One of the two levers of a 500 A welding ground clamp, with a jaw at one end and a handle at the other. Measure from the pivot axis, which lies 30 mm inside the lever's outer back plane.

- Turns on a 6 mm pin between the other lever's ears, 33.5 mm apart. A spring coil, 23 mm across and 28.8 mm long, sits inside it on the pin.
- An M8 bolt, 75 mm forward, holds a 20 mm wide contact. The contact's 6 x 1.5 mm tongue enters the back 90.5 to 92 mm forward.
- A cable up to 19.2 mm thick comes from outside the jaw, passes the coil into the handle, and is held there by a 4.8 mm tie.
- Opening stops on the other handle's edges, 105 mm behind the pivot and 12.4 mm above the back plane. That handle is 27 mm wide with 1.5 mm walls.
- A 400 N fist between pivot and stop mustn't bend it.
- Wet, dusty sites; 50,000 a year.

The lever is a channel of 1.5 mm DC01 steel, blanked, formed and pierced in dies, then zinc plated. At the pivot it is 33 mm wide outside, for 0.25 mm of play a side, and 30 mm inside, which clears the coil.

The coil leaves only 17 mm to the back, less than the cable. A 46 x 21 mm hole alongside the pivot lets the cable lie partly in the back, and its rim is rounded to spare the sheath. Two slots near the handle's end take the tie.

The handle is 24 mm wide. At that width its walls could slip inside the other handle's, so it flares to 32 mm and the edges cross at the stop. Midway to the stop, 400 × 105 / 4 = 10,500 N·mm over about 87 mm³ gives 120 MPa, below the 140 MPa yield.

An 8.4 mm hole takes the bolt, and a 6.3 mm wide notch in the tip keeps the contact from turning.

The part in CadQuery (millimetres):

```python
"""Inner lever. x runs from the pivot toward the jaw, z from the outside of the back into the channel, so the pivot axis is at x = 0, z = 30."""

from math import cos, pi, radians, sin, sqrt
import cadquery as cq

SHEET = 1.5
PIVOT_Z = 30
OUTER_W = 36.5  # leaves the wound-up coil 1.2 of room between the inner ears
EAR_PLAY = 0.25  # a side
INNER_W = OUTER_W - 2 * (SHEET + EAR_PLAY)
INNER = (INNER_W, 24, 32)
BACK_R, HANDLE_R = 3.5, 6.5  # outside corners of the channel
TIP_X, WAIST_X, KNEE_X = 92.5, -14, -26
KNEE_R, KNEE_ANGLE = 50, 10.5
SWEEP_R, FLARE_L = 190, 45
SWEEP_CENTRE = cq.Vector(
    KNEE_X - (KNEE_R + SWEEP_R) * sin(radians(KNEE_ANGLE)),
    0,
    KNEE_R - (KNEE_R + SWEEP_R) * cos(radians(KNEE_ANGLE)),
)
BOLT_X, BOLT_HOLE = 75, 8.4
KEY_W, KEY_DEEP, KEY_PLAY = 6, 3, 0.3  # a notch in the tip of the back takes the contact's tongue
CABLE_X, CABLE_L, CABLE_W, CABLE_RIM = 1, 46, 21, 0.5  # passes a 70 mm2 H01N2-D cable, up to 19.2 across; its rim is tumbled round
TIE_X, TIE_Y, TIE_L, TIE_W = -90, 3.3, 8, 2.5  # slots for a 4.8 cable tie, which takes the pull of the cable off the lug
NOTCH_Z, LOBE_Z, EAR_Z = 7, 12.3, 38.3
LOBES = [(TIP_X, LOBE_Z, 4.5), (85.8, LOBE_Z, 4), (82, NOTCH_Z, 2.5), (69.5, NOTCH_Z, 2.5), (66, LOBE_Z, 4.5), (61, LOBE_Z, 4.5), (57.5, NOTCH_Z, 3)]
THROAT, EAR_FRONT, EAR_REAR, HEEL = (13.7, 11, 19), (9.7, EAR_Z, 11), (-11, EAR_Z, 10), (-12, 21.5, 13)
GRIP, GRIP_END = [(-22.5, 10, 9), (-72, 18, 200)], (-118, 10.2, 9)
WALL = [(TIP_X, -10, 0), *LOBES, THROAT, EAR_FRONT, EAR_REAR, HEEL, *GRIP, GRIP_END, (-110.5, -10, 0)]
RIVET_D = 6
HOLE_PLAY = 0.2


def outline(corners):
    """A closed outline from (x, y, corner radius)."""
    points = [c[:2] for c in corners]
    sketch = cq.Sketch().polygon([*points, points[0]])
    for x, y, radius in corners:
        if radius:
            sketch.reset().vertices(cq.selectors.NearestToPointSelector((x, y, 0))).fillet(radius)
    return sketch.reset()


def channel_at(widths, x):
    """A lever's width and corner radius at x: it narrows in the waist, and may flare from the top of the sweep."""
    jaw, handle, end = widths
    waist = (1 - cos(pi * min(max((WAIST_X - x) / (WAIST_X - KNEE_X), 0), 1))) / 2
    flare = max((SWEEP_CENTRE.x - x) / FLARE_L, 0) ** 3
    return jaw + (handle - jaw) * waist + (end - handle) * flare, BACK_R + (HANDLE_R - BACK_R) * waist


def channel_section(widths, x, inset, z=0, height=48):
    """A lever's outside at x, or inset its inside."""
    width, radius = channel_at(widths, x)
    half, radius = width / 2 - inset, radius - inset
    return (
        cq.Workplane("YZ", origin=(x, 0, z))
        .moveTo(-half + radius, inset)
        .lineTo(half - radius, inset)
        .tangentArcPoint((radius, radius))
        .lineTo(half, height)
        .lineTo(-half, height)
        .lineTo(-half, inset + radius)
        .tangentArcPoint((radius, -radius))
        .close()
    )


def lever_form(widths, inset, past=6):
    """What a lever's sheet is wrapped round: straight jaw, waist, knee, swept handle and its flare."""
    waist = [channel_section(widths, WAIST_X + (KNEE_X - WAIST_X) * k / 6, inset) for k in range(7)]
    flare = [
        channel_section(widths, SWEEP_CENTRE.x - run, inset, SWEEP_CENTRE.z + sqrt((SWEEP_R + inset) ** 2 - run**2) - inset)
        for run in ((FLARE_L + past) * k / 6 for k in range(7))
    ]
    waist_loft = cq.Solid.makeLoft([section.val() for section in waist])
    flare_loft = cq.Solid.makeLoft([section.val() for section in flare])
    knee = waist[-1].revolve(KNEE_ANGLE, (0, KNEE_R), (1, KNEE_R))
    sweep = flare[0].revolve(KNEE_ANGLE, (0, -SWEEP_R), (1, -SWEEP_R))
    return (
        waist[0].extrude(TIP_X + past - WAIST_X)
        .union(cq.Workplane(obj=waist_loft))
        .union(knee)
        .union(sweep)
        .union(cq.Workplane(obj=flare_loft))
    )


outer, inner = lever_form(INNER, 0), lever_form(INNER, SHEET)
wall = cq.Workplane("XZ").placeSketch(outline(WALL)).extrude(OUTER_W, both=True)
lever = outer.cut(inner).intersect(wall, clean=True)

pivot = cq.Workplane("XZ").center(0, PIVOT_Z).circle((RIVET_D + HOLE_PLAY) / 2).extrude(OUTER_W, both=True)
bolt = cq.Workplane("XY").center(BOLT_X, 0).circle(BOLT_HOLE / 2).extrude(4 * SHEET, both=True)
key = (
    cq.Workplane("XY")
    .box(2 * KEY_DEEP, KEY_W + KEY_PLAY, 8 * SHEET)
    .edges("|Z")
    .fillet(SHEET / 2)
    .translate((TIP_X, 0, 0))
)
ties = (
    cq.Workplane("XY")
    .pushPoints([(TIE_X, TIE_Y), (TIE_X, -TIE_Y)])
    .slot2D(TIE_L, TIE_W)
    .extrude(4 * SHEET, both=True)
)
cable = cq.Workplane("XY").center(CABLE_X, 0).slot2D(CABLE_L, CABLE_W).extrude(2 * SHEET, both=True)
lever = lever.cut(pivot).cut(bolt).cut(key).cut(ties).cut(cable)

cable_rim = cq.selectors.BoxSelector(
    (CABLE_X - CABLE_L / 2 - 0.5, -CABLE_W / 2 - 0.5, -0.5),
    (CABLE_X + CABLE_L / 2 + 0.5, CABLE_W / 2 + 0.5, SHEET + 0.5),
    boundingbox=True,
)
result = lever.edges(cable_rim).edges("not |Z").fillet(CABLE_RIM)
```
